Four of these link a power circuit to the control board above it; 200,000 a year.

- Datum: top of the circuit's copper, directly below the board's hole.
- Board: underside 4.47 mm up, 1 mm thick, hole 1.3 mm in diameter, soldered on top.
- Smallest copper pad: from 0.2 mm on one side of the hole's axis to 2.05 mm on the other, and 1.7 mm one way and 5.5 mm the other along it. On the longer side only the first 2.8 mm are free; a gate lead is soldered to the rest.
- The lower joint is soldered first. The pin must then stand alone until the board is lowered over all four at once, and the joint must not let go while the top is soldered.
- Signals of 1 A at most, at about 100 °C, in gel and resin.

The pin has to stand up unaided, so it gets a wide foot: 3 x 1.2 mm, set to one side of the upright because the pad lies on that side. The upright is a strip 1 mm wide and 0.3 thick, bent up from the foot with a 0.3 mm inside radius.

It is 6.67 mm tall, so it shows 1.2 mm above the board for the solder. The strip measures 1.04 mm across its corners in a 1.3 mm hole. Both corners of the tip are cut back by 0.3 mm, which leaves a point 0.4 mm wide that finds the hole when four pins go in together.

Brass bends cleanly and conducts heat much less than copper, which protects the lower joint while the top one is made. It is notched, pointed and bent in a progressive die, then tinned.

CAD program (OpenSCAD, mm):

```openscad
// Board pin. It stands on a wide foot on the substrate; its point finds the hole in the board.

$fn = 96;

PLATE_T = 2.5;
CERAMIC = [16.8, 31, 0.63];
FOIL_T = 0.3;
LAND_TOP = PLATE_T + 2 * FOIL_T + CERAMIC[2];
LEAD_W = 1;
LEAD_T = 0.3;
LEAD_R = 0.3;
BOARD_T = 1;
BOARD_Z = 8.2;
BOARD_PIN_FOOT = [3, 1.2];
BOARD_PIN_POINT = 0.3;
BOARD_PIN = [[-1.95, LEAD_T / 2], [0, LEAD_T / 2], [0, BOARD_Z + BOARD_T + 1.2 - LAND_TOP]];
eps = 0.01;

function arc(center, r, from, to, steps = $fn / 4) =
    [for (i = [0:steps])
        let (a = from + (to - from) * i / steps)
        center + r * [cos(a), sin(a)]];

// The edge view of a strip that runs along a centre line, then bends straight up.
module bent_section(path, thickness, radius) {
    t = thickness / 2;
    center = path[1] + (radius + t) * [-1, 1];
    polygon(concat(
        [path[0] - [0, t]],
        arc(center, radius + thickness, 270, 360),
        [path[2] + [t, 0], path[2] - [t, 0]],
        arc(center, radius, 360, 270),
        [path[0] + [0, t]]
    ));
}

// A strip along Y, bent up.
module bent_strip(path, width, thickness, radius) {
    rotate([90, 0, 90])
        linear_extrude(width, center = true)
            bent_section(path, thickness, radius);
}

// Cuts the two top corners of the strip to a point.
module point_cut() {
    x = LEAD_W / 2;
    z = BOARD_PIN[2][1];
    for (side = [0, 1])
        mirror([side, 0, 0])
            rotate([90, 0, 0])
                linear_extrude(LEAD_T + 2 * eps, center = true)
                    polygon([
                        [x - BOARD_PIN_POINT - eps, z + eps],
                        [x + eps, z - BOARD_PIN_POINT - eps],
                        [x + eps, z + eps]
                    ]);
}

difference() {
    union() {
        bent_strip(BOARD_PIN, LEAD_W, LEAD_T, LEAD_R);
        translate([-BOARD_PIN_FOOT[0] / 2, BOARD_PIN[0][0], 0])
            cube([BOARD_PIN_FOOT[0], BOARD_PIN_FOOT[1], LEAD_T]);
    }
    point_cut();
}
```
